We need the inner wall of a floor-standing robot base's crossbar, 250 a year. It closes the rear of a channel in which two bumper beams slide, and it holds up the deck's front edge.

Measure from the floor and the base's front face. The beams fill the channel from 12 to 82 mm back and need 4 mm of play behind them. The deck's front edge is 86 mm back and its underside 115 mm up. The floor plate's top is at 20 mm. End plates stand 1,200 mm apart. The next wall begins 210 mm back.

The room behind is otherwise closed on this side and needs a vent of at least 500 mm² into the channel, as high as possible. The base's weight keeps the robot from tipping, so this piece should weigh 15 kg or more. Indoor use, some splashing.

The wall has to fill a gap 1,200 mm long and 95 mm high, and be heavy. A flat plate of S235 does both: laser-cut, welded under the deck and painted with the base.

Its front face stands flush with the deck's edge at 86 mm, which leaves the beams their 4 mm. Thickness follows from the weight. At 20 mm the piece weighs 17.7 kg; at 12 mm it would be under 11 kg and miss the target. The plate goes backward into free room, so the extra thickness costs the channel nothing.

The vent is a notch in the middle of the upper edge, 40 mm wide and 25 mm deep. That gives 1,000 mm², twice what is asked, right under the deck. As a notch it is part of the outer cut, and the wall stays the same either way round.

The part in OpenSCAD (millimetres):

```openscad
// Crossbar wall, drawn lying on its rear face: y = 0 is its lower edge, 20 mm above the floor,
// and z = 0 its rear face, 106 mm behind the base's front face.

$fn = 96;

BASE_H = 135;
CROSS_W = 1240;
PLATE = 20;
WALL_H = BASE_H - PLATE;
WAY_W = 40;
WAY_H = 25;
eps = 0.01;

// A notch in the wall's upper edge, as a vent.
module cable_way(x, top) {
    translate([x - WAY_W / 2, top - WAY_H, -eps])
        cube([WAY_W, 2 * WAY_H, PLATE + 2 * eps]);
}

difference() {
    translate([-(CROSS_W - 2 * PLATE) / 2, 0, 0])
        cube([CROSS_W - 2 * PLATE, WALL_H - PLATE, PLATE]);
    cable_way(0, WALL_H - PLATE);
}
```
